- This part fixes a servo motor to its machine and carries the front bearing and shaft seal.
- Datum: mounting face, rearward positive.
- Machine: bore for an 80 j6 pilot, at most 3 mm deep; four 7 mm holes on a 100 mm circle at 45°.
- Seal: 47 mm outside, 7 wide, from 0.5 to 7.5.
- Bearing: 52 mm outside, 15 wide, from 9.5 to 24.5. A ring-shaped plate with four M3 screws on a 59 mm circle presses on its rear face.
- Motor body: starts at 9.9, bore 78.00 for its first 6.5 mm and narrower behind, M4 threads on a 93 mm circle at 60, 150, 240 and 330°. The screws go in from the front and may not stand above the mounting face.
- Loads: 551 N across the bearing, 130 N of thrust, a spring's preload of 175 N toward the front, 7.91 N m.
- Hosed down, about 100 °C; 5,000 a year.

Hub, spigot, pilot and screw pockets are too much to mill from a block 5,000 times a year, and a pressure die is dear for that number. I cast it in A356 in a gravity die, then turn it from both sides and drill it.

The plate is 89.4 mm square and 9.9 thick. Open pockets leave 3.5 mm lugs under the M4 heads, which end 2.4 mm below the mounting face. A 2 mm web parts seal and bearing and gives the bearing its shoulder. The hub ends at 24.3, so the bearing stands 0.2 proud and the plate presses on the ring, not on the hub.

The clamp screws fall on the hub's outer edge, so each gets a 6.6 mm boss tied to the spigot by a rib. The spigot is 77.96 x 5.5, with a groove for a 1.5 mm O-ring.

CAD program (FreeCAD, mm):

```python
"""Front flange."""

import FreeCAD as App
import Part
from FreeCAD import Vector
from math import atan2, cos, degrees, hypot, radians, sin, sqrt, tan

FLANGE, FLANGE_T, FLANGE_CORNER, FLANGE_DRAFT = 89.4, 9.9, 6.5, 1
BOLT_CIRCLE, BOLT_HOLE = 100, 7
PILOT_D = 80
PILOT_H = 2.8
PILOT_LAND = 4
NOTCH_R, NOTCH_FROM, NOTCH_TO = 4.5, 15, 28.7
SEAL_D = 47
SEAL_SEAT = 7.5
WEB_BORE = 43
FRONT_BEARING, FRONT_BEARING_AT = (20, 52, 15), 9.5  # 6304: bore, outside, width; over 20,000 h at 551 N across, 130 N along and the preload
CLAMP_AT = FRONT_BEARING_AT + FRONT_BEARING[2]
CLAMP_GAP = 0.2
CLAMP_CIRCLE = 59
CLAMP_SCREWS = 4
CLAMP_THREAD_L = 8.5
CLAMP_BOSS = 6.6
FRONT_HUB_D, FRONT_HUB_END, FLANGE_WALL = 59, CLAMP_AT - CLAMP_GAP, 4
STOCK, CAST_R = 1, 1.5  # machining stock and inside corners of the castings
BORE = 78
SPIGOT_D = 77.96
SPIGOT_L = 5.5
SPIGOT_BORE = 70
CORD_GROOVE_W = 2
CORD_GROOVE_AT = 1.5
CORD_SQUEEZED = 1.2
SCREW_CIRCLE = 93
LUG_T = 3.5
FRONT_SCREWS = (60, 150, 240, 330)
M4_CLEAR = 4.5
PITCH = {3: 0.5, 3.5: 0.6, 4: 0.7, 5: 0.8, 6: 1}
TAP_DRILL = {3: 2.5, 3.5: 2.9, 4: 3.3, 5: 4.2}
Z = Vector(0, 0, 1)


def polar(r, angle):
    return r * cos(radians(angle)), r * sin(radians(angle))


def lean(height, angle):
    return height * tan(radians(angle))


def around(shape, count):
    """Copies of shape, evenly spaced about z."""
    return [shape.rotated(Vector(), Z, i * 360 / count) for i in range(count)]


def outline(points, radii):
    """A closed wire through points, each corner rounded to its radius."""
    corners = []
    for i, (point, radius) in enumerate(zip(points, radii)):
        if radius:
            before = (points[i - 1] - point).normalize()
            after = (points[(i + 1) % len(points)] - point).normalize()
            half = before.getAngle(after) / 2
            middle = point + (before + after).normalize() * (radius / sin(half) - radius)
            corners.append((point + before * (radius / tan(half)), middle, point + after * (radius / tan(half))))
        else:
            corners.append((point,))
    edges = []
    for i, corner in enumerate(corners):
        edges.append(Part.LineSegment(corners[i - 1][-1], corner[0]).toShape())
        if len(corner) == 3:
            edges.append(Part.Arc(*corner).toShape())
    return Part.Wire(edges)


def rectangle(x, length, width, z, radius=0):
    """A rectangle centred on (x, 0, z)."""
    u, v = length / 2, width / 2
    points = [Vector(x - u, -v, z), Vector(x + u, -v, z), Vector(x + u, v, z), Vector(x - u, v, z)]
    return outline(points, [radius] * 4)


def half_section(*corners):
    """Corners (r, z) or (r, z, radius), to be revolved about z."""
    points = [Vector(c[0], 0, c[1]) for c in corners]
    return Part.Face(outline(points, [c[2] if len(c) == 3 else 0 for c in corners]))


def drilled_depth(d, depth):
    """How far the tap drill's point goes for a thread of that depth."""
    return depth + 1.5 * PITCH[d] + 0.2 + lean(TAP_DRILL[d] / 2, 20)


def tapped(d, depth):
    """A tapped hole that runs to -z, with the tap drill's end beyond it."""
    core, point = TAP_DRILL[d] / 2, drilled_depth(d, depth)
    section = half_section((0, 0), (d / 2, 0), (d / 2, -depth), (core, -depth), (core, lean(core, 20) - point), (0, -point))
    return section.revolve(Vector(), Z, 360)


def spigot_groove(start, way):
    """Half section of the O-ring groove on a spigot that leaves z = start along way."""
    near, far, floor = start + way * CORD_GROOVE_AT, start + way * (CORD_GROOVE_AT + CORD_GROOVE_W), BORE / 2 - CORD_SQUEEZED
    return half_section((floor, near), (BORE / 2, near), (BORE / 2, far), (floor, far))


def notch_outline(z, grow):
    """The open pocket of a front screw, on the flange's +x edge, grown outwards at height z."""
    x, y = polar(SCREW_CIRCLE / 2, 30)
    centre = Vector(x, -y, z)
    sides = []
    for edge_y, way in ((NOTCH_FROM, 1), (NOTCH_TO, -1)):
        reach = hypot(FLANGE / 2 - x, y - edge_y)
        heading = degrees(atan2(y - edge_y, FLANGE / 2 - x))
        turn = degrees(atan2(sqrt(reach**2 - NOTCH_R**2), NOTCH_R))
        outwards = Vector(*polar(1, heading + way * turn), 0)
        touch = centre + outwards * NOTCH_R
        beyond = touch + (Vector(FLANGE / 2, -edge_y, z) - touch) * 1.1
        sides.append((touch + outwards * grow, beyond + outwards * grow))
    (touch_1, beyond_1), (touch_2, beyond_2) = sides
    return Part.Wire([
        Part.Arc(touch_1, centre - Vector(NOTCH_R + grow, 0, 0), touch_2).toShape(),
        Part.LineSegment(touch_2, beyond_2).toShape(),
        Part.LineSegment(beyond_2, beyond_1).toShape(),
        Part.LineSegment(beyond_1, touch_1).toShape()])


def flange_casting():
    """The front flange as it leaves the die, which parts on the mounting face."""
    front, back, tip, hub = -PILOT_H - STOCK, FLANGE_T + STOCK, FLANGE_T + SPIGOT_L + STOCK, FRONT_HUB_END + STOCK
    pilot, spigot, seal, seat = PILOT_D / 2 + STOCK, SPIGOT_D / 2 + STOCK, SEAL_D / 2 - STOCK, FRONT_BEARING[1] / 2 - STOCK
    boss, land, room = SEAL_D / 2 + 3.5, PILOT_D / 2 - PILOT_LAND, SPIGOT_BORE / 2

    draft = lean(back + STOCK, FLANGE_DRAFT)
    plate = Part.makeLoft([
        rectangle(0, FLANGE, FLANGE, -STOCK, FLANGE_CORNER),
        rectangle(0, FLANGE - 2 * draft, FLANGE - 2 * draft, back, FLANGE_CORNER - draft)], True, True)
    plate = plate.cut(Part.makeCylinder(room + 2, 4 * FLANGE_T, Vector(0, 0, -2 * FLANGE_T)))
    turned = half_section(
        (seal, front), (boss, front), (boss + 0.3, 0, CAST_R), (land - 0.3, 0, CAST_R), (land, front), (pilot, front),
        (pilot + 0.15, -STOCK), (pilot + 0.15, back), (spigot + 0.2, back), (spigot, tip), (room + 0.3, tip),
        (room - 0.3, FLANGE_WALL, 2), (FRONT_HUB_D / 2 + 0.7, FLANGE_WALL, 2), (FRONT_HUB_D / 2, hub), (seat, hub),
        (seat - 0.6, FRONT_BEARING_AT + STOCK, CAST_R), (WEB_BORE / 2 - STOCK, FRONT_BEARING_AT + STOCK),
        (WEB_BORE / 2 - STOCK - 0.2, SEAL_SEAT - STOCK), (seal - 0.3, SEAL_SEAT - STOCK, CAST_R)).revolve(Vector(), Z, 360)
    casting = plate.fuse(turned).removeSplitter()

    # bosses of the clamp screws
    foot = FLANGE_WALL - 1
    clamp_boss = Part.makeCone(CLAMP_BOSS / 2 + lean(hub - foot, 1.5), CLAMP_BOSS / 2, hub - foot, Vector(CLAMP_CIRCLE / 2, 0, foot))
    casting = casting.multiFuse(around(clamp_boss, CLAMP_SCREWS)).removeSplitter()

    # a rib ties each to the spigot
    rib_at, rib_l, rib_h = (CLAMP_CIRCLE / 2 + room) / 2 + 0.5, room - CLAMP_CIRCLE / 2 + 2, FLANGE_T + SPIGOT_L - FLANGE_WALL
    draft = lean(rib_h, 2)
    rib = Part.makeLoft([
        rectangle(rib_at, rib_l, CLAMP_BOSS, foot),
        rectangle(rib_at, rib_l - 2 * draft, CLAMP_BOSS - 2 * draft, foot + rib_h)], True, True)
    casting = casting.multiFuse(around(rib, CLAMP_SCREWS)).removeSplitter()

    notch = Part.makeLoft([notch_outline(-LUG_T, lean(FLANGE_T, 3)), notch_outline(FLANGE_T - LUG_T, 0)], True, True)
    return casting.cut(around(notch, len(FRONT_SCREWS)))


def flange_front_cut():
    """Turned from the shaft side: mounting face, pilot and seal seat."""
    pilot, seal = PILOT_D / 2, SEAL_D / 2
    return half_section((0, -6), (65, -6), (65, 0), (pilot, 0), (pilot, -PILOT_H + 0.5), (pilot - 0.5, -PILOT_H), (seal + 0.5, -PILOT_H),
                        (seal, -PILOT_H + 0.9), (seal, SEAL_SEAT), (0, SEAL_SEAT))


def flange_rear_cut():
    """Turned from the motor side: joint face, spigot, the hub's end and the bearing seat."""
    spigot, tip, seat, bosses = SPIGOT_D / 2, FLANGE_T + SPIGOT_L, FRONT_BEARING[1] / 2, SPIGOT_BORE / 2 - 1
    return half_section((0, 0), (WEB_BORE / 2, 0), (WEB_BORE / 2, FRONT_BEARING_AT), (seat, FRONT_BEARING_AT), (seat, FRONT_HUB_END - 0.5), (seat + 0.5, FRONT_HUB_END),
                        (bosses, FRONT_HUB_END), (bosses, tip), (spigot - 0.5, tip), (spigot, tip - 0.5), (spigot, FLANGE_T), (65, FLANGE_T), (65, 28), (0, 28))


flange = flange_casting()
for cut in (flange_front_cut(), flange_rear_cut(), spigot_groove(FLANGE_T, 1)):
    flange = flange.cut(cut.revolve(Vector(), Z, 360))
holes = [Part.makeCylinder(BOLT_HOLE / 2, 50, Vector(*polar(BOLT_CIRCLE / 2, a), -10)) for a in (45, 135, 225, 315)]
holes += [Part.makeCylinder(M4_CLEAR / 2, 50, Vector(*polar(SCREW_CIRCLE / 2, a), -10)) for a in FRONT_SCREWS]
holes += around(tapped(3, CLAMP_THREAD_L).translated(Vector(CLAMP_CIRCLE / 2, 0, FRONT_HUB_END)), CLAMP_SCREWS)
flange = flange.cut(holes)

result = flange.removeSplitter()
Part.show(result)
```
